- Needed: the hub of a driven wheel for a load-carrying indoor robot, 200 a year.
- Datum: the gearhead's output face. It has a 40 mm pilot and six M6 threads on 50 mm.
- The gearhead's fixed nose, 70 mm in diameter, ends 8 mm behind that face. A swinging beam lies 22 mm behind it. A cover's flange lies 43 mm in front.
- Tyre: polyurethane, moulded onto the hub, 150 mm outside and 50 mm wide, at least 6 mm thick.
- Load: about 1 kN on the tyre, double over bumps. Peak torque 68 N m. Side force when the robot turns on the spot.
- The tyre must hold even if its bond fails.
- The nearer the tyre runs to the gearhead, the less its bearing is tilted.

A round part with a pilot bore is a turning job, and 6061-T6 keeps it light. The web is 12 mm thick and sits deep inside the rim. The rim reaches 17 mm behind the mounting face, over the end of the gearhead's nose, and stops 5 mm short of the beam. With the mounting face at the rim's edge instead, the tyre would run 17 mm further out and tilt the bearing more.

The rim is 135 mm outside, which leaves 7.5 mm of tyre, and 122 inside. Two grooves, 10 wide and 1.5 deep, hold the tyre sideways. Eight 8 mm holes in each groove fill with polyurethane and form pegs. If the bond fails, they alone pass the torque: 68 N m at 66 mm is 1,030 N, over 16 × 50 mm² that is 1.3 MPa.

Six M6 screws clamp the web to the flange, with their heads sunk inside the dish.

The model, in CadQuery:

```python
"""Wheel hub.  The grooves hold the tyre sideways, the holes in them drive it.
z = 0 is the middle of the rim's width and z points away from the gearhead, whose output face lies at z = -8."""

import cadquery as cq

WHEEL_W = 50
HUB_D = 135
HUB_DISH = 122
HUB_WEB = (-8, 4)
WHEEL_PILOT, WHEEL_PCD = 40, 50
RIM_GROOVE_AT, RIM_GROOVE_W, RIM_GROOVE_D, PEG_D, PEGS = 16, 10, 132, 8, 8  # two grooves, each with a ring of holes; the tyre fills them
CLEAR = {3: 3.4, 4: 4.5, 5: 5.5, 6: 6.6, 8: 9, 10: 11}
SIDES = (-1, 1)


def turned(profile):
    """Revolves a half section of (radius, z) about z."""
    return cq.Workplane("XZ").polyline(profile).close().revolve(360, (0, 0, 0), (0, 1, 0))


r, w, dish, pilot = HUB_D / 2, WHEEL_W / 2, HUB_DISH / 2, WHEEL_PILOT / 2

hub = turned([(pilot + 0.5, HUB_WEB[0]), (dish, HUB_WEB[0]), (dish, -w), (r, -w), (r, w), (dish, w), (dish, HUB_WEB[1]), (pilot, HUB_WEB[1]), (pilot, HUB_WEB[0] + 0.5)])

grooves = (
    cq.Workplane("XZ")
    .pushPoints([(r, s * RIM_GROOVE_AT) for s in SIDES])
    .rect(HUB_D - RIM_GROOVE_D, RIM_GROOVE_W)
    .revolve(360, (0, 0, 0), (0, 1, 0))
)
hub = hub.cut(grooves)

peg = cq.Solid.makeCylinder(PEG_D / 2, r - dish + 1, cq.Vector(0, 0, 0), cq.Vector(1, 0, 0))
for s in SIDES:
    pegs = (
        cq.Workplane("XY", origin=(0, 0, s * RIM_GROOVE_AT))
        .polarArray(dish - 1, 0, 360, PEGS)
        .eachpoint(lambda loc: peg.moved(loc), True)
    )
    hub = hub.cut(pegs)

wheel_holes = (
    cq.Workplane("XY", origin=(0, 0, HUB_WEB[0]))
    .polarArray(WHEEL_PCD / 2, 0, 360, 6)
    .circle(CLEAR[6] / 2)
    .extrude(HUB_WEB[1] - HUB_WEB[0])
)

result = hub.cut(wheel_holes)
```
